Each jaw of a tire gripper swings on a 16 mm pin between a pair of these lugs, which stand upright on a flat steel plate. The pin's centre is 29 mm above the plate. The jaw is 25 mm thick, carries its own bushes, and turns between lugs set 26 mm apart. With a tire gripped, the pin presses on the pair with 3.7 kN along the plate, in the lugs' own plane, and with 1.8 kN towards the plate. The gripper works indoors in talc dust. Four jaws in each of 600 grippers a year make 4,800 lugs.

At 4,800 a year the lug should need one operation. It is a flat blank, laser cut from 8 mm S235 with its hole, and it welds straight on to the plate.

The hole is 16.3 mm. The pin turns in the jaw's bushes and not here, so a cut hole with some play will do and nothing is reamed.

The foot is 48 mm wide, which gives the weld its length and the lug its strength. Half of the 3.7 kN, 29 mm up, bends it by 1,850 × 29 / (8 × 48² / 6) = 17 MPa. The pin's bearing pressure is about 2,060 / (8 × 16) = 16 MPa.

The lug narrows slightly to 44 mm and ends 51 mm above the plate, with corners of 20 mm radius. Nearly 14 mm of metal remain beyond the hole.

CAD program (OpenSCAD, mm):

```openscad
// Pivot lug. x runs up from the robot's flange, so that the plate's top, where the foot stands, lies at x = 37; y is the distance from the gripper's axis, and z runs through the lug's thickness.

$fn = 96;
eps = 0.01;

ADAPTER_T = 25;
STAR_T = 12;
LUG_T = 8;
PIN_D = 16;
JAW_PIVOT = [66, 322];

corner_r = 20;

module pivot_lug_outline() {
    x = JAW_PIVOT[0];
    r = JAW_PIVOT[1];
    foot_low = [ADAPTER_T + STAR_T, r - 24];
    foot_high = [ADAPTER_T + STAR_T, r + 24];

    // The far corners are rounded; the foot's corners stay sharp.
    hull() {
        offset(r = corner_r) offset(delta = -corner_r)
            polygon([foot_low, [x + 22, r - 22], [x + 22, r + 22], foot_high]);
        polygon([foot_low, JAW_PIVOT, foot_high]);
    }
}

difference() {
    linear_extrude(LUG_T) pivot_lug_outline();
    translate([JAW_PIVOT[0], JAW_PIVOT[1], -eps])
        cylinder(d = PIN_D + 0.3, h = LUG_T + 2 * eps);
}
```
